A greenhouse robot carries its motor drivers, and beneath them its rail motor, at the front of a welded steel frame. This part is the floor between them. Datum: the frame's centre line (x) and the inner face of the front end plate (y, rearward).

- Side webs: inner faces at x = ±182 mm.
- A 3 mm bulkhead stands across the top at y = 294.
- Three drivers on top, 0.55 kg each, with M4 ears at x = −115, 0 and 115, y = 32 and 196.
- A brake unit with M4 ears at x = 18 and 142, y = 257.
- A motor bracket below, held by M8 screws from underneath at x = −76 and −52, y = 227 and 335. Their upper ends are out of reach later.
- The belt pulls the bracket forward with up to 1,100 N. The pull runs in its lower or its upper strand, 97 or 15 mm below the floor, as the motor turns one way or the other.
- Motor leads drop past behind y = 365.
- Damp air; 50 a year.

The belt sets the load. With the lower strand tight, its 1,100 N at 97 mm makes 107 N m, and over the 108 mm between the screw rows that is 990 N up on one row and down on the other. A flat plate of 4 mm S235 carries this, because its sides are welded to both webs, and the bulkhead crosses it between the two rows. Even a strip 200 mm wide that merely rested on the two webs would bear the front row's 990 N at about 150 N/mm², against a yield of 235; the rear row pulls only 41 mm from the bulkhead.

It measures 364 × 354 mm, so it fills the bay and stops 11 mm short of the space for the motor leads. It is laser-cut and needs no bend.

The eight M4 holes are tapped in the plate. At 4 mm that gives more than five turns of thread, enough for light units, and needs no nuts. The bracket's screws can't be held from above, so the four M8 positions are 10.6 mm holes that take the collars of weld nuts. The deck is powder-coated with the frame, with its threads masked.

The model, in build123d:

```python
"""Front deck, in the robot's coordinates: the brief's y = 0 is y = -739 here, and the deck's underside is z = 174."""

from build123d import *

SKIN = 3
RECESS_Y = 748
SHEET = 3
WEB_X = 182
FRAME_Y = RECESS_Y - 2 * SKIN
FRONT_Z = 174
DECK_T = 4
FRONT_DECK_Y = -385
WELD_NUTS = {5: (10, 4, 7.1), 6: (11, 5, 8.1), 8: (14, 6.5, 10.6), 14: (22, 11, 17)}  # DIN 929 thread: flats, height, hole in the sheet
DRIVEN_Y = -650
BELT_PITCH = 8
BELT_TEETH = 80
PULLEY_TEETH = 32
MOTOR_Y = DRIVEN_Y + (BELT_TEETH - PULLEY_TEETH) * BELT_PITCH / 2
MOTOR_SCREWS = [(x, MOTOR_Y + y) for x in (-76, -52) for y in (-54, 54)]
UNITS = {
    "Image computer": (130, 80, 55, 2), "Navigation computer": (140, 64, 45, 9), "Router": (60, 70, 28, 4), "Inertial unit": (30, 30, 20, 1),
    "Input module": (250, 34, 35, 16), "Safety controller": (170, 40, 52, 12), "Network switch": (100, 40, 40, 6), "Terminal block": (110, 30, 40, 11), "Release battery": (56, 40, 52, 1),
    "Motor driver": (150, 100, 36, 8), "Brake chopper": (110, 56, 30, 1), "Main fuse": (94, 32, 36, 4), "Contactor": (54, 54, 58, 3), "Bus block": (96, 36, 30, 4),
    "Charge contactor": (54, 54, 58, 3), "Dock junction": (64, 28, 22, 4), "Converter 24 V": (110, 70, 36, 2), "Converter 12 V": (110, 70, 36, 2), "Camera switch": (110, 60, 28, 8),
}
CHOPPER_AT = (80, -482)
DRIVER_X, DRIVER_Y = (-115, 0, 115), -625
X, Y, Z = Vector(1, 0, 0), Vector(0, 1, 0), Vector(0, 0, 1)
ADD, CUT = Mode.ADD, Mode.SUBTRACT
UP = (Align.CENTER, Align.CENTER, Align.MIN)


def facing(at, way):
    """The place whose z axis points the given way."""
    way = Vector(way)
    return Plane(at, x_dir=Y if abs(way.X) > 0.99 else X - way * way.X, z_dir=way).location


def block(x, y, z, mode=ADD):
    with Locations((sum(x) / 2, sum(y) / 2, sum(z) / 2)):
        Box(abs(x[1] - x[0]), abs(y[1] - y[0]), abs(z[1] - z[0]), mode=mode)


def studs(points, way, d, length, mode=ADD):
    with Locations(*[facing(p, way) for p in points]):
        Cylinder(d / 2, length, align=UP, mode=mode)


def holes(points, way, d, depth):
    studs(points, way, d, depth, CUT)


def spots(place, points, z=0):
    """Where the given points of a placed piece lie."""
    return [(place * Pos(*q, z)).position for q in points]


def ears(name):
    return [(s * (UNITS[name][0] / 2 + 7), 0) for s in (-1, 1)]


FRONT_TOP = FRONT_Z + DECK_T
NUT_HOLE = {d: row[2] for d, row in WELD_NUTS.items()}
DRIVER_PLACES = [Pos(x, DRIVER_Y, FRONT_TOP) * Rot(0, 0, 90) for x in DRIVER_X]
CHOPPER = Pos(*CHOPPER_AT, FRONT_TOP)

with BuildPart() as p:
    block((-WEB_X, WEB_X), (SHEET - FRAME_Y, FRONT_DECK_Y), (FRONT_Z, FRONT_TOP))
    holes([q for place in DRIVER_PLACES for q in spots(place, ears("Motor driver"))], -Z, 4, DECK_T)
    holes(spots(CHOPPER, ears("Brake chopper")), -Z, 4, DECK_T)
    holes([(*q, FRONT_Z) for q in MOTOR_SCREWS], Z, NUT_HOLE[8], DECK_T)

result = p.part
```
